- Job: gives the head of a pivot pin a firm seat on the outside of a model loader's lift linkage.
- Pin: 3.94 mm shank, head 6.5 mm across. The underside of the head stands 1 mm out from the plate.
- Plate: steel, 1.5 mm thick at two joints and 2 mm at two others. Its reamed 4 mm hole locates the pin. In the thinner plates it is reamed in line with others, after all hot work.
- Room, from the pin's axis: the smallest plate ends in a 6 mm radius. The nearest bolt has its axis 10.7 mm away and a head 3 mm across flats.
- Load: about 160 N across the pin, which the plate's hole must take. Only light end thrust reaches the head.
- Environment: sand, damp, painted surroundings.
- Number: 1,200 a year.

The plate locates the pin, so this piece only has to carry the head and stay out of the way. It is a ring of 304 stainless, turned from bar in one chucking and silver-soldered to the steel plate.

The gap under the head fixes its thickness at 1 mm. The bore is 4.2 mm: a 4 mm reamer passes through it after soldering, and the pin cannot bear on it if the ring sits slightly off centre.

The outside is 11 mm. That carries the whole 6.5 mm head and leaves a 0.5 mm ledge for solder on the plate with the 6 mm radius. Both outer edges have 0.3 mm chamfers, so the ring has no right or wrong way round.

CAD program (FreeCAD, mm):

```python
"""Pivot boss."""

import FreeCAD as App
import Part
from FreeCAD import Vector

BIG_PIN = 4
BOSS_D, BOSS_T = 11, 1

outside = BOSS_D
bore = BIG_PIN + 0.2
length = BOSS_T
edge = 0.3

r, b = outside / 2, bore / 2
sleeve = Part.makeCylinder(r, length)
rims = [e for e in sleeve.Edges if isinstance(e.Curve, Part.Circle)]
sleeve = sleeve.makeChamfer(edge, rims)
sleeve = sleeve.cut(Part.makeCylinder(b, length + 2, Vector(0, 0, -1)))

result = sleeve
Part.show(result)
```
